The sprung head of a wafer dryer, an estimated 27 kg, stands on four rubber mounts. You are designing the right-hand member that ties its plates together and rests on two of them.

Take x from the machine's centreline, depth from the front mount, height from the mounts' tops. The mounts, with M6 threads, are at x = 143, depths 0 and 196. A rubber stop's 10 mm nose rises at x = 135, depth −57; the head may swing 2 mm before touching it.

The 316L front plate leans back 10°; its rear face meets height 0 at depth −89. Parallel to it, a 316L back wall stands 202 behind and an aluminium motor plate's middle 298 behind. Both end at x = 102. The motor plate has M6 threads at depth/height 225/66 and 220.5/41.

The housing's inner face is at x = 158.5. A sill crosses in front of the foot, its rear face at depth −86 and its top at height 2. A sling lifts the head. Leaning on the door's handle, at worst with the door 25° open, puts 150 x 237/286 x 418/196 = 265 N on the front mount, besides 66 N of weight. 200 a year.

One bent plate can join three upright plates and also stand on the mounts, so the cheek is an L of 4 mm 316L. The front plate and back wall are 316L, and it is welded to both. A laser cuts outline and holes; one bend of 4 mm inner radius makes the foot.

The foot turns outward and ends at x = 155.5, 3 mm from the housing, so a 2 mm swing doesn't touch it. It starts at depth −76, 10 mm behind the sill. The front mount's 331 N acts 39 mm outside the upright wall's middle. Even if only 50 mm of the cheek's length carries it, the stress is 331 x 39 / (50 x 4²/6) = 97 MPa, well below the 170 MPa at which 316L yields.

A 14 mm hole round the stop's 10 mm nose allows the 2 mm of swing. The upper edge slopes with the head and rises at the back into an ear, where two 6.6 mm holes take the motor plate's screws. A 30 mm hole in front and a 20 mm hole behind take the sling. The rear one's centre is 14.9 mm from the back wall's front face, so the rim of a 30 mm hole would lie on that face and leave no room for the weld on that side. The 20 mm hole leaves 4.9 mm for a 3 mm fillet weld and still passes a 10 mm rope. It can't move forward instead: 66 N is a quarter of the head's weight, which therefore acts midway between the mounts, at depth 98, and must stay between the two sling holes, or the head tips back as it is lifted.

The part in OpenSCAD (millimetres):

```openscad
// Right cheek. Bent plate from the front plate to the motor plate, with a foot on two mounts; origin under its inner face (x = 102), level with the mounts' tops and 42 in front of the front mount

$fn = 96;
eps = 0.01;

THICK = 12;
DECK_TOP = 890;
DECK_Z = DECK_TOP - THICK;
MOUNT_X = 143;
MOUNT_Y = [42, 238];
MOUNT_D = 25;
MOUNT_H = 20;
FOOT_Z = DECK_Z + MOUNT_H;
SNUBBER_X = 135;
SNUBBER_Y = -15;
SNUBBER_NOSE = 10;
SNUBBER_HOLE = SNUBBER_NOSE + 4;
TILT = 10;
AXIS_Y = -21;
AXIS_Z = 1070.5;
PLATE_T = 4;
CHEEK_X = 102;
CHEEK_TOP = -70;
CHEEK_EAR = -45;
CHEEK_SCREW_Y = [-55, -80];
HOUSING_BACK = -296;
MOTOR_PLATE_T = 12;
DRIVE_Z = HOUSING_BACK - MOTOR_PLATE_T;

// Rotations that point a drill along an axis
X = [0, 90, 0];
Z = [0, 0, 0];

// A point of the tilted head's frame, as [y, z] of the cheek
function edge(y, z) = [
    AXIS_Y + y * sin(TILT) - z * cos(TILT),
    AXIS_Z + y * cos(TILT) + z * sin(TILT) - FOOT_Z
];

bend = 2 * PLATE_T;
ear_r = 4;
front = edge(CHEEK_TOP, -PLATE_T);
back = edge(CHEEK_EAR, DRIVE_Z - 4);
y0 = front[0] - (front[1] - bend) * tan(TILT);
y1 = back[0] - (back[1] - bend) * tan(TILT);
reach = MOUNT_X + MOUNT_D / 2 - CHEEK_X;
step = 360 / $fn;

module drill(d, depth, along, mouths) {
    for (m = mouths)
        translate(m) rotate(along)
            translate([0, 0, -eps]) cylinder(d = d, h = depth + 2 * eps);
}

module web() {
    rotate([90, 0, 90]) linear_extrude(PLATE_T)
        polygon(concat(
            [[y0, bend], [y1, bend]],
            // rounded rear corner
            [for (a = [0 : step : 90])
                edge(CHEEK_EAR - ear_r + ear_r * sin(a),
                     DRIVE_Z - 4 + ear_r - ear_r * cos(a))],
            [edge(CHEEK_EAR, HOUSING_BACK + 12),
             edge(CHEEK_TOP, HOUSING_BACK + 45),
             front]
        ));
}

module foot() {
    translate([0, y1, 0]) rotate([90, 0, 0])
        linear_extrude(y1 - y0 - THICK)
            polygon(concat(
                [[PLATE_T, bend + eps], [0, bend + eps]],
                [for (a = [180 : step : 270])
                    [bend + bend * cos(a), bend + bend * sin(a)]],
                [[reach, 0], [reach, PLATE_T]],
                [for (a = [270 : -step : 180])
                    [bend + PLATE_T * cos(a), bend + PLATE_T * sin(a)]]
            ));
}

difference() {
    union() {
        web();
        foot();
    }
    drill(6.6, PLATE_T, Z, [for (y = MOUNT_Y) [MOUNT_X - CHEEK_X, y, 0]]);
    drill(SNUBBER_HOLE, PLATE_T, Z, [[SNUBBER_X - CHEEK_X, SNUBBER_Y, 0]]);
    drill(6.6, PLATE_T, X, [for (y = CHEEK_SCREW_Y)
        concat([0], edge(y, DRIVE_Z + MOTOR_PLATE_T / 2))]);
    drill(30, PLATE_T, X, [[0, 40, 55]]);  // for the sling
    drill(20, PLATE_T, X, [[0, 150, 42]]);  // for the sling too, clear of the back wall's weld
}
```
